Cover the left drive wheel of a floor robot, and carry its swinging arm. x is outboard from the robot's centre, y forward, z from the floor.

- Chassis: a low wall, top at z 21. It encloses x 100–142.3, y −45 to 68.8, widened to x 80 ahead of y 19.6, inside a radius of 148.7. It has notches at y 62 (8.9 wide) and, in its rear, at x 130 (8.4 wide). Screw bosses: (112, −49.3), (84, 72.9), (121, 72.9).
- Arm: a 4 mm pin at y 62, z 19 turns with it; its tube spans x 99.3–124.7. It swings 24° down and needs stops at both ends. When it is up, the top of its gear case, from x 121.8 outward, is at y 12.5, z 62 over the gears and at y 52–56, z 70.8 round the pegs; its motor, 27.7 across, spans x 89.2–121.8 about y 45, z 45, and the encoder on its inboard end reaches x 83.
- Tyre: x 104–121, top at z 70.
- Spring: from the arm's peg at x 128.5, y 52, z 67, straight back, 84.4 long, 15 N.
- A microswitch must sense full drop, where the arm's second peg, x 112–121.8, is at y 37, z 60.
- Leads enter inboard, y 38–56.
- Shell above: z 74.2.

Exhaust air passes outside. 50,000 a year.

Everything the arm needs from the body sits in this one moulding, so the wheel module can be built and tried on the bench before it goes into the robot.

It is a PC-ABS box with 2.3 mm walls, 1.8 mm behind the motor, that stand on the chassis's low wall. The roof's underside is at z 72, which clears the tyre by 2 mm, and its top leaves 0.2 mm to the shell.

Two eyes bored 4.2 mm carry the pin. One hangs from the inboard wall and drops into the chassis's notch; a tapered tab in the rear wall finds the other notch. Together they locate the cover, and three feet take its screws. A rib and the outer eye keep the arm from sliding sideways.

From the roof hang the spring's post, 89 mm behind the spring's peg on the arm, the switch's two seats, and a rib for each end of the swing. All are drafted along the pull; only the eyes need side pins. A notch 18 mm wide lets the leads in.

Behind the motor, a 2.3 mm wall would leave no room at full drop: the motor's back reaches y 22.04, and the wall would stand at y 22.06 there, so the motor would land on it as the peg meets its rib. This wall is therefore thinned from inside to 1.8 mm, over its full height and right to the corner beside the tyre, which leaves the motor 0.5 mm.

The model, in FreeCAD:

```python
"""Left dust cover, drawn as the right one, with outboard +x, and mirrored at the end: in the result outboard is -x."""

import math
import FreeCAD as App
import Part
from FreeCAD import Vector

DRAFT = 0.6
THIN = 1.8
FAR = 200  # beyond the robot
LARGE, SMALL, TINY = 2.9, 2.2, 1.9  # thread-forming screws
BOSS = {LARGE: 6.2, SMALL: 4.6, TINY: 4}
PILOT = {LARGE: 2.4, SMALL: 1.85, TINY: 1.6}
CLEAR = {LARGE: 3.3, SMALL: 2.6}
CORE_R = 152
BELLY = 10  # floor clearance
FLOOR_T = 3
FRONT_WALL = 3.3
FLOOR = BELLY + FLOOR_T
SILL = 21  # the chassis's widest line
AXLE, WHEEL_MOTOR, PIVOT, PEG, SPRING_PEG = (-5, 35), (45, 45), (62, 19), (56, 67), (52, 67)
DROP = 24  # degrees that the arm swings down
STAGES = [(0.5, 12, 48), (0.6, 12, 48), (0.7, 12, 45)]  # module, pinion, wheel: 60 to 1
SHIFT = 0.3
CASE_X = 121.8
CASE_IN = 124
PIVOT_TUBE_X = (99.3, 124.7)
EYE_X, EYE_R, EYE_BORE = (125, 127.2), 4.3, 4.2  # the dust cover's outer eye for the pivot pin; the inner one hangs from its wall
PILOT_X, PILOT_W, PILOT_DEPTH = 130, 8, 4  # the tab that locates its rear wall
WELL = [(100, -45), (142.3, -45), (142.3, 68.8), (80, 68.8), (80, 19.6), (100, 19.6)]
WELL_ROOF, WELL_WALL = 72, 2.3
WELL_FEET = [(112, -49.3), (84, 72.9), (121, 72.9)]
WELL_NOTCH = (38, 56, 63)
SPRING_X, ANCHOR_Y, PEG_D = 128.5, -37, 4.4
LIFT_SWITCH_X = 110
SWITCH_T = 5.8
SWITCH_PITCH = 6.5


def polar(r, angle, at=(0, 0)):
    return at[0] + r * math.cos(math.radians(angle)), at[1] + r * math.sin(math.radians(angle))


def bearing_to(a, b):
    return math.degrees(math.atan2(b[1] - a[1], b[0] - a[0]))


def swung(point, about, angle):
    return polar(math.dist(point, about), bearing_to(about, point) + angle, about)


def elbow(a, to_a, b, to_b):
    """The point at those distances from a and b, left of the way from a to b."""
    d = math.dist(a, b)
    return polar(to_a, bearing_to(a, b) + math.degrees(math.acos((to_a**2 + d**2 - to_b**2) / (2 * to_a * d))), a)


CENTRES = [m * (pinion + wheel) / 2 for m, pinion, wheel in STAGES]
FIRST = polar(CENTRES[0], bearing_to(WHEEL_MOTOR, AXLE), WHEEL_MOTOR)
SECOND = elbow(AXLE, CENTRES[2], FIRST, CENTRES[1])
PEG_DOWN = swung(PEG, PIVOT, DROP)
LIFT_SWITCH_Y = PEG_DOWN[0] - PEG_D / 2 - 6.1
LIFT_SCREW = (LIFT_SWITCH_X + SWITCH_PITCH / 2, LIFT_SWITCH_Y)
HOOK_ROOM = 3.6  # from a spring's middle to the screw head that keeps its hook on


def rect(x0, x1, y0, y1):
    return [(x0, y0), (x1, y0), (x1, y1), (x0, y1)]


def inset(points, by):
    """The counterclockwise outline drawn in by a wall's thickness."""
    normals = []
    for a, b in zip(points, points[1:] + points[:1]):
        d = math.dist(a, b)
        normals.append(((a[1] - b[1]) / d, (b[0] - a[0]) / d))
    moved = []
    for i, (x, y) in enumerate(points):
        (ax, ay), (bx, by_) = normals[i - 1], normals[i]
        k = by / (1 + ax * bx + ay * by_)
        moved.append((x + k * (ax + bx), y + k * (ay + by_)))
    return moved


def taper(length):
    return length * math.tan(math.radians(DRAFT))


def prism(points, z0, z1, draft=DRAFT):
    """The outline, true to size at z0, drawn in by the draft on its way to z1."""
    by = abs(z1 - z0) * math.tan(math.radians(draft))
    start = [Vector(x, y, z0) for x, y in points]
    end = [Vector(x, y, z1) for x, y in inset(points, by)]
    walls = [[start[i - 1], start[i], end[i], end[i - 1]] for i in range(len(points))]
    faces = [Part.Face(Part.makePolygon(corners + corners[:1])) for corners in [start, end, *walls]]
    return Part.Solid(Part.Shell(faces))


def foot(x, y):
    """A pill, 12 by 8, that reaches from the wall around a screw."""
    y -= math.copysign(2, y)
    a, b = Vector(x + 4, y - 2, SILL), Vector(x + 4, y + 2, SILL)
    c, d = Vector(x - 4, y + 2, SILL), Vector(x - 4, y - 2, SILL)
    wire = Part.Wire([
        Part.LineSegment(a, b).toShape(),
        Part.Arc(b, Vector(x, y + 6, SILL), c).toShape(),
        Part.LineSegment(c, d).toShape(),
        Part.Arc(d, Vector(x, y - 6, SILL), a).toShape(),
    ])
    return Part.Face(wire).extrude(Vector(0, 0, 2))


def stud(at, d, root, tip):
    """A round post or boss under the roof, d across at the tip."""
    return Part.makeCone(d / 2, d / 2 + taper(root - tip), root - tip, Vector(at[0], at[1], tip))


def pilot(at, size, mouth, end, lead=0.3):
    """A cored hole, with a lead-in at the mouth, in which a screw forms its thread."""
    r = PILOT[size] / 2
    profile = [(0, mouth), (r + lead, mouth), (r, mouth + lead), (r - taper(end - mouth), end), (0, end), (0, mouth)]
    face = Part.Face(Part.makePolygon([Vector(at[0] + x, at[1], z) for x, z in profile]))
    return face.revolve(Vector(at[0], at[1], 0), Vector(0, 0, 1), 360)


def well(less, z0, z1):
    r, height = CORE_R - FRONT_WALL - less, z1 - z0
    core = Part.makeCone(r, r - taper(height), height, Vector(0, 0, z0))
    return prism(inset(WELL, less), z0, z1).common(core)


def well_notch():
    return prism(rect(WELL[3][0] - 1, WELL[3][0] + 4, *WELL_NOTCH[:2]), SILL, WELL_NOTCH[2])


def eye_relief():
    """Under the outer wall, for the pin that cores the outer eye."""
    x = EYE_X[1] + 1
    return Part.makeBox(FAR - x, 6, 6.5, Vector(x, PIVOT[0] - 3, SILL - 5))


def make_right_dust_cover():
    inboard, front, rear = WELL[3][0], WELL[2][1] - 1.6, WELL[0][1]
    case_top = SECOND[1] + STAGES[1][0] * (STAGES[1][2] / 2 + 1 - SHIFT) + 0.6 + THIN + 0.2

    cover = well(0, SILL, WELL_ROOF + 2)
    cover = cover.multiFuse([foot(x, y) for x, y in WELL_FEET]).removeSplitter()
    cover = cover.cut(well(WELL_WALL, SILL, WELL_ROOF))
    cover = cover.cut(prism(rect(inboard + WELL_WALL, WELL[5][0] + 4, WELL[5][1] + THIN, WELL[5][1] + 5), SILL, WELL_ROOF))  # thins the wall behind the motor, which swings to 0.5 from it
    cover = cover.cut(well_notch())
    for x, y in WELL_FEET:
        cover = cover.cut(Part.makeCylinder(CLEAR[LARGE] / 2, 2, Vector(x, y, SILL)))
    cover = cover.removeSplitter()

    # Two eyes carry the pivot pin, and a rib keeps the arm between them; the inner eye and a tapered tab locate the cover on the chassis
    y, z = PIVOT
    a, b = Vector(inboard, y - EYE_R, SILL), Vector(inboard, y - EYE_R, z)
    c, d = Vector(inboard, y + EYE_R, z), Vector(inboard, y + EYE_R, SILL)
    eye = Part.Face(Part.Wire([
        Part.LineSegment(a, b).toShape(),
        Part.Arc(b, Vector(inboard, y, z - EYE_R), c).toShape(),
        Part.LineSegment(c, d).toShape(),
        Part.LineSegment(d, a).toShape(),
    ])).extrude(Vector(EYE_X[1] + 1 - inboard, 0, 0))
    inner_eye = eye.common(prism(rect(inboard, inboard + WELL_WALL, 0, FAR), SILL, FLOOR))
    outer_eye = eye.common(prism(rect(*EYE_X, 0, FAR), SILL, FLOOR))
    cover = cover.multiFuse([
        prism(rect(*EYE_X, PIVOT[0] - EYE_R, front), SILL, WELL_ROOF, -DRAFT),
        prism(rect(PIVOT_TUBE_X[0] - 2.1, PIVOT_TUBE_X[0] - 0.3, PIVOT[0] - 1.5, front), SILL + 0.2, WELL_ROOF, -DRAFT),
        inner_eye,
        outer_eye,
    ]).removeSplitter()
    along = Vector(1, 0, 0)
    cover = cover.cut(Part.makeCylinder(EYE_BORE / 2, EYE_X[1] + 2 - inboard, Vector(inboard - 1, y, z), along))
    cover = cover.cut(Part.makeCone(EYE_BORE / 2 + 0.3, EYE_BORE / 2, 0.3, Vector(inboard, y, z), along))
    cover = cover.cut(eye_relief())

    tab = [(PILOT_W / 2, SILL), (PILOT_W / 2 - 0.05, SILL - 2), (PILOT_W / 2 - 1, SILL - PILOT_DEPTH), (1 - PILOT_W / 2, SILL - PILOT_DEPTH), (0.05 - PILOT_W / 2, SILL - 2), (-PILOT_W / 2, SILL)]
    tab = Part.Face(Part.makePolygon([Vector(PILOT_X + x, -FAR, z) for x, z in tab + tab[:1]])).extrude(Vector(0, FAR, 0))
    tab = tab.common(prism(rect(0, FAR, rear, rear + WELL_WALL), SILL, FLOOR))
    upper_stop = prism(rect(CASE_IN - 1, CASE_IN + 0.7, SECOND[0] - 5, SECOND[0] + 5), case_top, WELL_ROOF, -DRAFT)
    stop_y = PEG_DOWN[0] - PEG_D / 2
    lower_stop = prism(rect(CASE_X - 3.8, CASE_X - 1.8, stop_y - 9, stop_y), PEG_DOWN[1] - 1.5, WELL_ROOF, -DRAFT)
    anchor, anchor_tip = (SPRING_X, ANCHOR_Y), SPRING_PEG[1] - HOOK_ROOM

    # A microswitch stands on a screw boss and on a post with a locating pin
    seat = PEG_DOWN[1] + SWITCH_T / 2
    pin = (LIFT_SCREW[0] - SWITCH_PITCH, LIFT_SCREW[1])
    cover = cover.multiFuse([
        tab,
        upper_stop,
        lower_stop,
        stud(anchor, PEG_D, WELL_ROOF, anchor_tip),
        stud(LIFT_SCREW, BOSS[TINY], WELL_ROOF, seat),
        stud(pin, 3.6, WELL_ROOF, seat),
        Part.makeCylinder(1.9 / 2, 3, Vector(pin[0], pin[1], seat - 3)),
    ]).removeSplitter()
    cover = cover.cut(pilot(anchor, SMALL, anchor_tip, WELL_ROOF + 0.3))
    cover = cover.cut(pilot(LIFT_SCREW, TINY, seat, seat + 7.5))
    return cover.removeSplitter()


part = make_right_dust_cover()

result = part.mirror(Vector(0, 0, 0), Vector(1, 0, 0))
Part.show(result)
```
